A round beaker rack, 480 mm across, is carried by one hand at its middle and held on a turntable by one screw through the same place. Design the part that the hand holds. Datum: the upper face of the rack's floor.
- The floor is 5 mm thick, with three M4 x 16 countersunk screws from below on a 16 mm radius.
- An M8 screw, 70 mm under its 13 mm head, passes down the axis and bears on the part's top. The turntable's thread begins 5.5 mm below the datum, and at least 8 mm must engage.
- The rack's top plate, 42 to 47 mm up, has an opening of 142 mm for the hand.
- The full rack weighs 150 N; allow twice that for a jerk.
- Wet, gloved hands and splashes of reagent.
- 600 a year.

The fingers need something to hook under, so the shape is a spool: a 66 mm foot, a 40 mm waist and a 69 mm head. The head leaves 36.5 mm all round to the top plate's opening, enough for a gloved hand, and its edges are well rounded.

The M8 screw limits the height. At 55 mm, 70 - 55 - 5.5 = 9.5 mm of thread engages.

I turn it from acetal bar, which resists water, salt solutions and most solvents and holds a thread well. Mineral acids attack it even when dilute, and so do strong oxidisers: such splashes must be rinsed off at once, and a handle whose surface turns chalky or cracks must be replaced. At 300 N each M4 screw pulls with 100 N over 11 mm of thread, about 1.5 MPa in shear. The threads are 13 mm deep, and the wide foot spreads a sideways pull on the floor. A 9 mm hole gives the fixing screw clearance from end to end.

CAD program (build123d, mm):

```python
"""Rack handle."""

import math
from build123d import *

PITCH = {3: 0.5, 4: 0.7, 5: 0.8, 6: 1, 8: 1.25}
CORE = {3: 2.5, 4: 3.3, 5: 4.2, 6: 5, 8: 6.8}
CLEAR = {3: 3.4, 4: 4.5, 5: 5.5, 6: 6.6, 8: 9}


def polar(radius, *angles):
    return [(radius * math.cos(math.radians(a)), radius * math.sin(math.radians(a))) for a in angles]


HANDLE_H, HANDLE_R, HANDLE_WAIST, HANDLE_FOOT = 55, 34.5, 20, 33
HANDLE_HOLES, RACK_THREAD = polar(16, 90, 210, 330), 13
DOWN = (Align.CENTER, Align.CENTER, Align.MAX)
SUBTRACT = Mode.SUBTRACT


def outline(points, plane=Plane.XY):
    """A flat face through the points; a third number rounds that corner."""
    face = Face(Wire.make_polygon([p[:2] for p in points]))
    for x, y, radius in (p for p in points if len(p) > 2):
        face = face.fillet_2d(radius, [min(face.vertices(), key=lambda v: math.dist((v.X, v.Y), (x, y)))])
    return (face if face.normal_at().Z > 0 else -face).moved(plane.location)


def turned(points):
    """Revolves a section of (radius, z) about z."""
    revolve(outline(points, Plane.XZ), Axis.Z)


def on(points, z, up=1):
    """Places on a level face that looks up (1) or down (-1)."""
    return [Plane((x, y, z), (1, 0, 0), (0, 0, up)).location for x, y in points]


def drilled(places, d, depth):
    with Locations(*places):
        Cylinder(d / 2, depth, align=DOWN, mode=SUBTRACT)


def tapped(places, size, depth):
    """A blind thread; the drill goes three pitches deeper."""
    drilled(places, size, depth)
    drilled(places, CORE[size], depth + 3 * PITCH[size])


with BuildPart() as handle:
    turned([(0, 0), (HANDLE_FOOT, 0), (HANDLE_FOOT, 12, 6), (HANDLE_WAIST, 20, 8), (HANDLE_WAIST, 33, 6), (HANDLE_R, 40, 8), (HANDLE_R, HANDLE_H - 3, 8), (HANDLE_WAIST, HANDLE_H), (0, HANDLE_H)])
    drilled(on([(0, 0)], HANDLE_H), CLEAR[8], HANDLE_H)
    tapped(on(HANDLE_HOLES, 0, -1), 4, RACK_THREAD)

result = handle.part
```
